This upright is one side of a welded portal that holds a pallet stack lifter. It also carries the machine's air equipment.

Heights are from the floor:
- The portal's outer corners are at 80 and 1,500 mm. Sill and beam are hollow sections, 100 mm high and 200 mm from front to rear, with ends cut at 45 degrees.
- A guide rail's pad, 40 mm wide, runs up the middle of the rear face from 520 to 1,100 mm. The lifter puts 1 kN m of tipping through it, and the beam presses down with 2.7 kN.
- Devices of up to 1.3 kg sit on the outer face. Each has two M6 screws on the centreline, at 1,230 ±60, 1,055 ±30, 880 ±60, 612 ±30 and 480 ±60.
- A cover takes M6 screws 24 mm behind the outer face: at 792 and 1,372 on the front, and at 1,372 on the rear.
- 20 a year.

Sill and beam set the outline. A 100 x 200 mm tube mitred at both ends meets them face to face and closes the corners without end plates. It is sawn from S235 tube, 1,420 mm long on the outer side and 1,220 mm on the inner.

The 200 mm side runs from front to rear, the way the lifter tips. With a 6 mm wall the section modulus is about 170,000 mm³, so 1 kN m gives 6 N/mm². The post is stiff rather than highly stressed, which keeps the guide rail upright.

The wall also has to hold screws. At 6 mm it gives an M6 thread one full diameter, enough for devices of about a kilogram. So ten holes in the outer face and three for the cover are tapped straight into the tube. No nuts are needed inside a post that is closed once welded.

The model, in CadQuery:

```python
"""Right portal post. Its origin is on the tube's axis, 130 mm above the floor; +x is the outer side, +y the rear."""

import cadquery as cq

PORTAL_Z = 80
PORTAL_TOP = 1500
PORTAL_W, PORTAL_H, PORTAL_WALL = 100, 200, 6
VALVE_COVER_Z = 1082
COVER_TAB_Z = 290
COVER_TAB_HOLE = 24
ISLAND_Z = 1230
REGULATOR_Z = 880
POST_SCREWS = (60, -60)
AIR_VALVE_SCREWS = (30, -30)
SHUT_OFF_Z = 612
DUMP_Z = 1055
IO_BOX_Z = 480


def tube(w, h, wall, length):
    """A hollow section along z; its mitres leave its +x side the longer."""
    extra = w / 2
    base = cq.Workplane("XY", origin=(0, 0, -extra))
    outer = base.rect(w, h).extrude(length + 2 * extra).edges("|Z").fillet(2 * wall)
    inner = base.rect(w - 2 * wall, h - 2 * wall).extrude(length + 2 * extra).edges("|Z").fillet(wall)
    mitres = (
        cq.Workplane("XZ")
        .polyline([(-w, w), (w, -w), (w, length + w), (-w, length - w)])
        .close()
        .extrude(h, both=True)
    )
    return outer.cut(inner).intersect(mitres)


POST_L, POST_FOOT = PORTAL_TOP - PORTAL_Z - PORTAL_W, PORTAL_Z + PORTAL_W / 2
POST_DEVICES = (("Valve island", ISLAND_Z, POST_SCREWS), ("Dump valve", DUMP_Z, AIR_VALVE_SCREWS), ("Air regulator", REGULATOR_Z, POST_SCREWS),
                ("Shut-off valve", SHUT_OFF_Z, AIR_VALVE_SCREWS), ("Remote IO box", IO_BOX_Z, POST_SCREWS))

devices = (
    cq.Workplane("YZ", origin=(PORTAL_W / 2, 0, -POST_FOOT))
    .pushPoints([(0, z + dz) for _, z, screws in POST_DEVICES for dz in screws])
    .circle(6 / 2)
    .extrude(-PORTAL_WALL)
)

tab_x, tab_z = PORTAL_W / 2 - COVER_TAB_HOLE, VALVE_COVER_Z - POST_FOOT
front_tabs = (
    cq.Workplane("XZ", origin=(tab_x, -PORTAL_H / 2, tab_z))
    .pushPoints([(0, COVER_TAB_Z), (0, -COVER_TAB_Z)])
    .circle(6 / 2)
    .extrude(-PORTAL_WALL)
)
back_tab = (
    cq.Workplane("XZ", origin=(tab_x, PORTAL_H / 2, tab_z))
    .pushPoints([(0, COVER_TAB_Z)])
    .circle(6 / 2)
    .extrude(PORTAL_WALL)
)

result = tube(PORTAL_W, PORTAL_H, PORTAL_WALL, POST_L).cut(devices).cut(front_tabs).cut(back_tab)
```
